The black front cover of a robot is a formed polycarbonate shell, which may show no screws. Four pieces like this one hold it to a flat carrier sheet behind.

- The shell's inner surface is a cylinder of radius 1,397 mm, its axis parallel to the carrier and running up the front. Over the centre line it is 33 mm from the carrier's face.
- The four places are 95 mm to either side of the centre line.
- The carrier is 2 mm thick, with 6.4 mm holes. Behind it go a 1.6 mm washer and a 4.2 x 13 tapping screw.
- Screens and cameras leave a space 24 mm across at each place.
- People lean on the cover with up to 100 N.
- Sun on the black shell makes it hot.
- 400 are needed a year.

The piece must be fixed to polycarbonate without a mark outside, so it is polycarbonate too: it can be cemented on, and grows with the shell in the heat.

Sawn 14 mm rod needs no tool. At 95 mm from the centre the shell is 29.77 mm above the carrier, and its surface tilts by asin(95 / 1397) = 3.9 degrees. So one end is cut to a 3.9 degree mitre, and the length on the axis is 29.67 mm, which leaves 0.1 mm for cement.

The square end has a 3.6 mm pilot hole, 14 mm deep. Washer and sheet take 3.6 mm of the screw, so 9.4 mm bite, with 5.2 mm of wall round the pilot. Even 100 N on one piece is under 1 MPa.

CAD program (CadQuery, mm):

```python
"""Face boss. Cemented into the face, and sawn to its crown; screwed to the carrier from behind"""

import math
import cadquery as cq

WALL = 3  # of every vacuum-formed cover
FACE_BACK = -4
FACE_CROWN = 32
CROWN_R = 1400
FACE_BOSS_X = 95
FACE_BOSS_D = 14
FACE_PILOT = (3.6, 14)


def sin(degrees):
    return math.sin(math.radians(degrees))


def cos(degrees):
    return math.cos(math.radians(degrees))


def tan(degrees):
    return math.tan(math.radians(degrees))


def drilled(diameter, depth):
    """A blind hole up from the origin that ends in the drill's point."""
    return (
        cq.Workplane("XZ")
        .polyline([(0, 0), (diameter / 2, 0), (diameter / 2, depth), (0, depth + diameter / 2 * tan(31))])
        .close()
        .revolve(360, (0, 0), (0, 1))
    )


FACE_BOSS_TILT = math.degrees(math.asin(FACE_BOSS_X / (CROWN_R - WALL)))
FACE_BOSS_L = FACE_CROWN - CROWN_R + (CROWN_R - WALL) * cos(FACE_BOSS_TILT) - FACE_BACK - 0.1

crown = cq.Plane(
    origin=(0, 0, FACE_BOSS_L),
    xDir=(cos(FACE_BOSS_TILT), 0, -sin(FACE_BOSS_TILT)),
    normal=(sin(FACE_BOSS_TILT), 0, cos(FACE_BOSS_TILT)),
)
sawn_off = cq.Workplane(crown).rect(2 * FACE_BOSS_D, 2 * FACE_BOSS_D).extrude(5)

boss = (
    cq.Workplane("XY")
    .circle(FACE_BOSS_D / 2)
    .extrude(FACE_BOSS_L + 2)
    .cut(sawn_off)
    .cut(drilled(*FACE_PILOT))
)

result = boss
```
